We need a small sliding pad, 80 a year, to centre a steel yoke inside a press ram.

The yoke is 50 mm wide and 100 mm high. It sits between two steel webs 60 mm apart, so there is 5 mm on each side. Two pads sit back to back near each end of the yoke, at mid-height, where a 14 mm hole runs right through its width.

The yoke slides 130 mm up or down only when someone resets the height by hand. In work the slanting connecting rods push it sideways, alternately each way, with up to 0.8 kN on one pad, 58 times a minute. The painted webs are not machined. No grease can be relied on, and sawdust gets in.

Acetal slides dry on painted steel and does not score it, so the pad needs no grease. It is turned from bar in two chuckings.

The head is 40 mm across and 4.6 mm thick. In the 5 mm gap this leaves 0.4 mm of play a side, room for webs that are welded and not machined. The load of 0.8 kN on about 1200 mm² of face is 0.7 MPa, low for acetal.

The stem is 14.08 mm in a 14 mm hole, so it presses in and needs no screw that could touch the web. It is 12 mm long; two opposite stems fill 24 of the yoke's 50 mm and never meet. A 0.5 mm chamfer leads the stem in, and another takes the sharp edge off the sliding face.

The model, in CadQuery:

```python
"""Yoke pad."""

import cadquery as cq

PRESS = 0.04
LEAD_IN = 0.5
RAM_GAP = 60
YOKE = (50, 100)
PAD_STEM = 14
PAD_PLAY = 0.4

pad = (
    cq.Workplane("XY")
    .circle(40 / 2)
    .extrude((RAM_GAP - YOKE[0]) / 2 - PAD_PLAY)
    .faces(">Z")
    .edges()
    .chamfer(LEAD_IN)
    .faces("<Z")
    .workplane(origin=(0, 0, 0))
    .circle(PAD_STEM / 2 + PRESS)
    .extrude(12)
    .faces("<Z")
    .edges()
    .chamfer(LEAD_IN)
)

result = pad
```
